A take-out robot's long steel beam overhangs its pedestal, and a pair of these side plates braces it from below. Measured from the rear lower corner, the beam's flat underside runs at 265 mm height; the pedestal's top is at 0. Between the pair, on the pedestal, lies a sole plate 215 mm long and 18 mm thick. A moving load of 1,050 N, its vertical acceleration included, can stand 1,800 mm forward of the rear, and with the beam's weight the pair carries 2.5 kN m at the sole's front edge. The beam should overhang its bracing by no more than about 900 mm in that position. The robot works indoors; 400 plates are needed a year.

The bending moment is greatest at the pedestal and falls toward the front, so the plate tapers with it. It is laser-cut from 8 mm S235, which welds to beam and sole without preparation.

The plate is 903 mm long, so the load hangs about 900 mm beyond its tip. It is 265 mm deep over the 215 mm sole. Ahead of the sole it is 186 mm deep: one cheek's half of the moment gives 1.25 million N mm / (8 x 186² / 6) = 27 MPa, even without help from the beam. From there the lower edge rises to a tip 29 mm high, which leaves metal for the weld to run round.

The inner corner, where the foot meets the slope, is a notch, but the hanging load presses it together, so a crack is unlikely to start there. A 4 mm radius eases it. The load pulls at the rear of the foot instead: the rear ends of the welds to the sole are the place to look for cracks.

CAD program (CadQuery, mm):

```python
"""Support cheek."""

import cadquery as cq

BASE_T = 20
PEDESTAL_H = 116
BASE_SEAT = 1
PEDESTAL_TOP = BASE_T - BASE_SEAT + PEDESTAL_H
SUPPORT_T = 8
SUPPORT_L = 903
SOLE_L = 215
SUPPORT_STEP = 79
SUPPORT_NOSE = 29
BEAM_H = 80
BEAM_TOP = 480
BEAM_BOTTOM = BEAM_TOP - BEAM_H
SUPPORT_H = BEAM_BOTTOM - PEDESTAL_TOP

corners = [(0, 0), (0, SUPPORT_H), (-SUPPORT_L, SUPPORT_H), (-SUPPORT_L, SUPPORT_H - SUPPORT_NOSE), (-SOLE_L, SUPPORT_STEP), (-SOLE_L, 0)]
cheek = (
    cq.Workplane("YZ")
    .polyline(corners)
    .close()
    .extrude(SUPPORT_T / 2, both=True)
    .edges(cq.selectors.NearestToPointSelector((0, *corners[4])))
    .fillet(SUPPORT_T / 2)
)

result = cheek
```
